- Two of these hang a motor shelf under the deck of a rail cart.
- Datum: the post's axis at the shelf's upper face, z upward.
- The shelf is a 12.7 mm plate. Its front edge lies 43 mm ahead of the axis and its side edge 60 mm outboard. It has a 14 mm drain hole on the axis.
- The deck's underside is at z = 284.8.
- A 19 mm cross beam stands 35 mm behind the axis, from z = 144 up to the deck.
- Load at the foot: 3 kN vertically and 1.8 kN along the track, both reversing with the motor's torque. The motor must stay in line with its gearbox.
- Dust and occasional washing.
- 120 a year.

Stiffness matters more than strength here. Below the cross beam 144 mm of post stands free, so 1.8 kN bends it with 260 N m. A 110 × 70 × 6 mm box section has 42,000 mm³ about its weaker axis: 6 MPa, and less than 0.01 mm of movement at the foot.

S355 box section, sawn square to 284.8 mm, needs no other work. Its 70 mm depth brings the rear face flat against the cross beam, so it can be welded there as well as at deck and shelf. At the foot 8 mm of shelf remains in front and 5 mm at the side for the weld. The 6 mm wall can be welded to the heavier plates without burning through. The open tube drains through the shelf's hole.

CAD program (CadQuery, mm):

```python
"""Post."""

from math import radians, sin
import cadquery as cq

MEDIUM = 19.05
DECK_Z = 450
UNDER = DECK_Z - MEDIUM
WHEEL_D = 350
AXLE_Z = WHEEL_D / 2
POST_W, POST_DEEP, POST_WALL, POST_R = 110, 70, 6, 9
BASE_H = 38
SHIM_T = 1
REDUCER_TILT = 24
STAGES = [(3, 67, 17, (-40, 5), (-42, 7)), (2, 79, 18, (10, 40), (8, 42)), (1.5, 85, 18, (-22, -2), (-24, 0))]
CENTRES = [sum(m * (big + small) / 2 for m, big, small, *_ in STAGES[:k]) for k in range(4)]
MOTOR_H = 112
MOTOR_Z = AXLE_Z + CENTRES[3] * sin(radians(REDUCER_TILT))
SHELF_Z = MOTOR_Z - MOTOR_H - SHIM_T - BASE_H
w = POST_W
h = POST_DEEP
wall = POST_WALL
r = POST_R
length = UNDER - SHELF_Z

bore = (
    cq.Workplane("XY")
    .rect(w - 2 * wall, h - 2 * wall)
    .extrude(length)
    .edges("|Z")
    .fillet(r - wall)
)

result = (
    cq.Workplane("XY")
    .rect(w, h)
    .extrude(length)
    .edges("|Z")
    .fillet(r)
    .cut(bore)
)
```
